- Carries a robot's upper arm on the end of its horizontal lift shaft. Datum: the shaft's end face and axis; x along the arm, z outward.
- Shaft: 28 mm flange, four M3 threads on a 19 mm circle starting on x, a 3 mm dowel at 45° standing out 4 mm.
- Arm collar: 45 mm round, its face at x = 56. Two M4 screws at y = ±10 and a 3 mm dowel at y = 0, all at z = 3.
- Two cover halves, one from each side, share three M3 screws on an 80 mm circle, one of them on x.
- A 3 mm spring leg enters at (27, −5).
- A 5 mm stop pin stands inward at (−18.75, 0) and takes up to 1.2 kN.
- Loads: 12 N·m from the shaft; 19 N·m in-plane bending at the collar.
- Low mass matters. 5 a year.

Everything here lies in one plane, so I mill a flat lever from 8 mm 6061 plate, with shaft seat and dowel hole in one set-up. A recess 28 mm wide and 1 mm deep centres it on the flange, and the dowel helps the four M3 screws carry torque.

The hub is 50 mm across. A 32 mm wide arm runs to the collar, and its end takes two M4 threads, 9.5 mm deep, with 2 mm of metal beside them. Bending at 19 N·m about the arm's lower edge pulls the upper screw with 19,000 × 26 / (26² + 6²) = 690 N.

Two 9 mm wide spokes reach the other cover screws; a full disc would only add mass. The stop pin is bonded in a 5.02 mm hole through the full thickness, and a 3.3 mm hole passes the spring leg. A 12 mm centre bore and six 8 mm holes lighten the hub.

The part in OpenSCAD (millimetres):

```openscad
// Lift lever. Carries the collar and both halves of the dome. Its origin is on the shaft's axis, in the lever's inner face; the shaft's end face lies at z = 1

$fn = 96;
eps = 0.01;

PITCH = 0.7;  // M4
CLEAR = 3.4;  // M3
DOWEL_DEPTH = 5;
LEAD_IN = 0.3;
SHAFT_FLANGE_D = 28;
SHAFT_PCD = 19;
SHAFT_DOWEL = 3;
PILOT = 1;
STOP_SEAT = 5.02;
STOP_PIN_R = 18.75;
SPRING_WIRE = 3;
SPRING_R = 27;
SPRING_BEND = 5;
LEVER_T = 8;
LEVER_L = 56;
LEVER_W = 32;
LEVER_HUB_R = 25;
LEVER_BORE = 12;
LEVER_TAP = 9.5;
COLLAR_HOLE_X = 10;
LEVER_EYE_D = 8;
LEVER_EYE_R = 19.5;
LEVER_EYE_ANGLES = [60, 90, 145];
DOME_PCD = 80;
SIDES = [1, -1];
THIRDS = [0, 120, 240];

function polar(r, angle) = [r * cos(angle), r * sin(angle)];
function circle_of(count, pcd, start = 0) =
    [for (k = [0 : count - 1]) polar(pcd / 2, start + k * 360 / count)];

SHAFT_HOLES = circle_of(4, SHAFT_PCD);
SHAFT_PIN = [polar(SHAFT_PCD / 2, 45)];
SPRING_HOLE = SPRING_WIRE + 0.3;
SPRING_TIP = [[SPRING_R, -SPRING_BEND]];
LIFT_STOP = [[-STOP_PIN_R, 0]];
LEVER_EYES = [for (a = LEVER_EYE_ANGLES, s = SIDES) polar(LEVER_EYE_R, s * a)];
DOME_HOLES = circle_of(3, DOME_PCD);

// Holes go down from z = 0.
module bore(d, depth) {
    translate([0, 0, -depth])
        cylinder(d = d, h = depth + eps);
}

// A bore with a lead-in.
module recess(d, depth) {
    rotate_extrude()
        polygon([
            [0, -depth], [d / 2, -depth], [d / 2, -LEAD_IN],
            [d / 2 + LEAD_IN, 0], [d / 2 + LEAD_IN, eps], [0, eps]
        ]);
}

// A blind hole with the drill's point.
module drilled(d, depth) {
    point = d / 2 / tan(59);
    rotate_extrude()
        polygon([[0, -depth - point], [d / 2, -depth], [d / 2, eps], [0, eps]]);
}

module tapped(m, pitch, depth) {
    drilled(m - pitch, depth + 2 * pitch);
    bore(m, depth);
}

module through(places, d) {
    for (p = places)
        translate([p[0], p[1], -eps])
            cylinder(d = d, h = LEVER_T + 2 * eps);
}

module on_end(y) {
    translate([LEVER_L, y, LEVER_T / 2])
        rotate([0, 90, 0])
            children();
}

module lever_outline() {
    offset(r = -5) offset(delta = 5) {
        circle(LEVER_HUB_R);
        translate([0, -LEVER_W / 2])
            square([LEVER_L, LEVER_W]);
        for (angle = [THIRDS[1], THIRDS[2]])
            rotate(angle)
                hull() {
                    circle(d = 9);
                    translate([DOME_PCD / 2, 0])
                        circle(d = 9);
                }
    }
}

module lever() {
    difference() {
        linear_extrude(LEVER_T)
            lever_outline();

        rotate([180, 0, 0])
            recess(SHAFT_FLANGE_D, PILOT);

        through(concat(SHAFT_HOLES, DOME_HOLES), CLEAR);
        through(SHAFT_PIN, SHAFT_DOWEL);
        through(LIFT_STOP, STOP_SEAT);
        through(SPRING_TIP, SPRING_HOLE);
        through([[0, 0]], LEVER_BORE);
        through(LEVER_EYES, LEVER_EYE_D);

        for (s = SIDES)
            on_end(s * COLLAR_HOLE_X)
                tapped(4, PITCH, LEVER_TAP);
        on_end(0)
            drilled(SHAFT_DOWEL, DOWEL_DEPTH);
    }
}

lever();
```
